Curved steel baffles stand round the blades under a mower deck. They must come off for repair, with the bolts reached from above. This part fixes a baffle to the deck.

- Baffle: 3 mm steel, outer radius 192 mm about the blade's axis, 130 mm tall, its upper edge against the deck's underside.
- Deck: 3 mm steel with a 9 mm hole at 208 mm radius; an M8 x 12 bolt comes down through it.
- Load: a stone's blow of 300 N outward at the baffle's lower edge, taken by one of these parts alone.
- There is no access for a spanner below.
- Wet grass.
- Seven for each mower, 7,000 a year.

With no spanner below, the thread has to be in the part itself. I cut a small tab from 8 mm S235 and tap it M8. The bolt has 9 mm left under the deck, so it fills the whole thread, one diameter deep.

The tab is 29 x 26 mm. Its straight back edge lies against the baffle, where the curve leaves under 0.5 mm at the corners, and the weld closes that. The bolt sits 16 mm from the baffle and 13 mm from the outer end. A blow of 300 N at 130 mm makes 39 N m and levers the tab on its outer end, so the bolt pulls with 39 / 0.013 = 3 kN. That is light work for an M8 thread. Beside the hole the tab sees 39 N m / 192 mm³ = 203 MPa; 6 mm plate would yield there. The outer corners are rounded to 8 mm.

The model, in CadQuery:

```python
"""Baffle tab. The bolt's axis is z, x points away from the blade's axis, and the deck lies on the upper face at z = 8."""

import cadquery as cq

DECK_T = 3
BAFFLE_R = 189
TAB_T = 8
BAFFLE_BOLT_R = 208

back = BAFFLE_R + DECK_T - BAFFLE_BOLT_R

result = (
    cq.Workplane("XY")
    .polyline([(back, -13), (13, -13), (13, 13), (back, 13)])
    .close()
    .extrude(TAB_T)
    .edges("|Z and >X")
    .fillet(8)
    .cut(cq.Workplane("XY").circle(8 / 2).extrude(TAB_T))
)
```
